This toothed pulley drives the input shaft of a robot wrist's reducer, at 1 : 1.625 from a 16-tooth motor pulley 308 mm away, with up to 0.68 N m at 3,400 rpm. From the shaft's 11 mm shoulder, the shaft is 8 mm thick and 9 mm long, with an M4 thread in its end and a key 2 mm wide, 0.8 mm proud, from 1 to 8 mm; the belt, of S4.5M profile and 6 mm wide, runs between 3.5 and 9.5 mm, and a cover lies at 14 mm. The forearm rolls, so the shaft may stand upright; 2,000 are needed yearly.

The ratio gives 16 × 1.625 = 26 teeth, and so 36.5 mm over the grooves. On a long belt with an upright shaft, gravity pulls the belt sideways, so the pulley needs a flange at both ends.

I turn it from 6061-T6 and mill the grooves. One flange, 40 mm across and 2 mm thick, is part of the pulley. The other end stays open for the cutter: it has only a 30 mm collar, below the grooves' floor at 32.9 mm. A separate ring goes over the collar afterwards, and the collar's edge is staked over it.

The grooves are 7 mm wide, for a 6 mm belt. The key's side presses with 0.68 / 0.004 = 170 N on about 4 mm² between its round ends, or 43 MPa, which aluminium bears. A 14 mm recess sinks the end screw's washer, and the bore reaches 0.4 mm past the shaft, so that the screw clamps the pulley and not the shaft's end. The whole is 12 mm long.

The part in CadQuery (millimetres):

```python
"""J5 pulley, drawn with its collar's edge already staked. The shaft's 11 mm shoulder lies at z = -68, and the shaft runs from there toward -z."""

from math import acos, atan2, cos, degrees, hypot, pi, radians, sin, sqrt
import cadquery as cq


def polar(r, angle, centre=(0, 0)):
    return centre[0] + r * cos(radians(angle)), centre[1] + r * sin(radians(angle))


KEYS = {8: (2, 0.8), 14: (5, 2), 16: (5, 2), 19: (6, 2.5)}  # DIN 6885: width, and height over the shaft
KEY_ROOM = 0.2

BELT_PITCH = 4.5
BELT_WIDTH = 6
PITCH_LINE = 0.38
TOOTH_WIDTH = 2.93  # S4.5M: each flank is an arc of this radius about the other flank's foot on the pitch line; the tooth is 1.71 high
GROOVE_FLANK, GROOVE_DEPTH, GROOVE_MOUTH, GROOVE_CORNER = 3, 1.8, 0.5, 0.8  # the pulley's groove for it: radius of the flanks, depth, radii at the mouth and the floor
J5_BELT = (158, 16, 26)


def pulley_radius(teeth):
    return round(teeth * BELT_PITCH / (2 * pi) - PITCH_LINE, 2)


FLANGE_SHEET, STAKE = 1.5, 0.5  # the second flange: its thickness, and the lip that is staked over it


def groove_side(teeth):
    """One side of the groove on +x: arcs (start, middle, end) round the mouth, down the flank and into the floor."""
    r = pulley_radius(teeth)
    flank = (r + PITCH_LINE, -TOOTH_WIDTH / 2)
    bearing = lambda a, b: degrees(atan2(b[1] - a[1], b[0] - a[0]))
    a, b, c = r - GROOVE_MOUTH, hypot(*flank), GROOVE_FLANK + GROOVE_MOUTH
    mouth = polar(a, bearing((0, 0), flank) + degrees(acos((a * a + b * b - c * c) / (2 * a * b))))
    floor = r - GROOVE_DEPTH + GROOVE_CORNER
    corner = (floor, flank[1] + sqrt((GROOVE_FLANK - GROOVE_CORNER) ** 2 - (flank[0] - floor) ** 2))
    spans = (
        (mouth, GROOVE_MOUTH, bearing((0, 0), mouth), bearing(mouth, flank)),
        (flank, GROOVE_FLANK, bearing(flank, mouth), bearing(flank, corner)),
        (corner, GROOVE_CORNER, bearing(flank, corner), 180),
    )
    return [[polar(radius, angle, centre) for angle in (first, (first + last) / 2, last)] for centre, radius, first, last in spans]


teeth = J5_BELT[2]
shaft = 8  # keyed on this diameter
free, closed = -71, -78  # levels of the grooves' open end and of the flange
start, top = -80, -68
edge = 0.3

rim = pulley_radius(teeth)
flange = round(2 * rim + 4) / 2
r = 30 / 2  # the collar at the grooves' open end, for a second flange
seat, end = free + FLANGE_SHEET, free + FLANGE_SHEET + STAKE
hub, bore, recess, recess_floor = 16 / 2, shaft / 2, 14 / 2, -77.4

profile = [
    # flange
    (recess + edge, start),
    (flange - edge, start),
    (flange, start + edge),
    (flange, closed - edge),
    (flange - edge, closed),
    # toothed rim
    (rim, closed),
    (rim, free - edge),
    (rim - edge, free),
    # collar with its staked lip
    (r, free),
    (r, seat),
    (r + STAKE, seat),
    (r + STAKE, end),
    (r, end),
    (r - STAKE, seat),
    (r - 2 * STAKE, end),
    # hub
    (hub, end),
    (hub, top - edge),
    (hub - edge, top),
    # bore
    (bore + edge, top),
    (bore, top - edge),
    (bore, recess_floor + edge),
    (bore + edge, recess_floor),
    (recess, recess_floor),
    (recess, start + edge),
]
body = cq.Workplane("XZ").polyline(profile).close().revolve(360, (0, 0), (0, 1))

# belt grooves
side = groove_side(teeth)
(x0, y0), (x1, y1) = side[0][0], side[-1][2]
outline = cq.Workplane("XY", origin=(0, 0, closed)).moveTo(x0 + 1, 0).lineTo(x0 + 1, y0).lineTo(x0, y0)
for _, middle, last in side:
    outline = outline.threePointArc(middle, last)
groove = outline.lineTo(x1, 0).mirrorX().extrude(BELT_WIDTH + 1).val()
grooves = cq.Workplane("XY").polarArray(0, 0, 360, teeth).eachpoint(lambda loc: groove.moved(loc))
body = body.cut(grooves)

# keyway
width, proud = KEYS[shaft]
keyway = cq.Workplane("XY", origin=(0, 0, start)).box(
    shaft / 2 + proud + KEY_ROOM, width, top - start, centered=(False, True, False)
)

result = body.cut(keyway)
```
